- Two of these hold a battery down in an open-ended tray, in a vehicle that jolts over rough ground.
- Datum: the tray's upper face, at the middle of the part.
- The battery is 186 mm long and 70 mm high, in a soft sleeve. Foam 3 mm thick lies under and over it, and should be squeezed to 2 mm.
- M4 screws with 7.6 mm heads stand 104 mm to each side; side walls follow at 112 mm.
- The deck is 99 mm above.
- The tray does not stop the battery from sliding endways; these parts must.
- Upward jolt: three times the battery's 2.2 kg, shared by two, so 32 N each.
- The battery is lifted out for replacement.
- 200 a year.

Foam gives the spring, so the strap itself can be rigid: a hat-shaped strip of 5052, 20 mm wide and 2 mm thick, laser-cut and bent four times. Two screws free it when the battery is changed.

Its inside height sets the squeeze: 2 + 70 + 2 = 74 mm. The legs stand 188 mm apart, 1 mm clear of each end of the battery, and keep it from sliding. Were their laser-cut edges left sharp and bare, a jolting battery could chafe its soft sleeve through on them and short its cells. So the strip's edges are rounded to 0.5 mm along both sides before it is bent, and the inside of both legs is lined with 0.5 mm cloth tape, which leaves 0.5 mm clear at each end.

The battery presses through the foam along the whole top. Taken as a simple beam, 32 × 192 / 8 / 13.2 mm³ = 58 MPa, well below the alloy's yield.

The feet end 110 mm from the middle, 2 mm short of the walls. Their 4.5 mm holes lie 8 mm from the legs, so the screw heads clear the bends. Inside radii are 2 mm, equal to the thickness, which this alloy bends without cracking.

The part in CadQuery (millimetres):

```python
"""Battery strap."""

import cadquery as cq

BATTERY = (186, 76, 70)  # 10S4P
TRAY_T = 2
TRAY_L = 220
PAD_GAP = 2
STRAP_W = 20
STRAP_SCREW_X = 104
EDGE_R = 0.5  # spares the battery's soft sleeve
CLEAR = {3: 3.4, 4: 4.5, 5: 5.5, 6: 6.6}


def both_sides(half):
    """The corners of the right half, and their mirror image."""
    return [*half, *[(-x, *rest) for x, *rest in reversed(half)]]


STRAP_IN = BATTERY[0] / 2 + 1  # cloth tape inside the legs takes 0.5 of the gap
STRAP_H = BATTERY[2] + 2 * PAD_GAP

t = TRAY_T
# a third number rounds that corner
half = [(STRAP_IN, STRAP_H, t), (STRAP_IN, 0, 2 * t), (TRAY_L / 2, 0), (TRAY_L / 2, t), (STRAP_IN + t, t, t), (STRAP_IN + t, STRAP_H + t, 2 * t)]
corners = both_sides(half)

strap = cq.Workplane("XZ").polyline([c[:2] for c in corners]).close().extrude(STRAP_W / 2, both=True)
for x, z, size in (c for c in corners if len(c) == 3):
    strap = strap.edges(cq.selectors.NearestToPointSelector((x, 0, z))).fillet(size)
strap = strap.faces("<Y or >Y").edges().fillet(EDGE_R)

holes = (
    cq.Workplane("XY")
    .pushPoints([(-STRAP_SCREW_X, 0), (STRAP_SCREW_X, 0)])
    .circle(CLEAR[4] / 2)
    .extrude(2 * t, both=True)
)

result = strap.cut(holes)
```
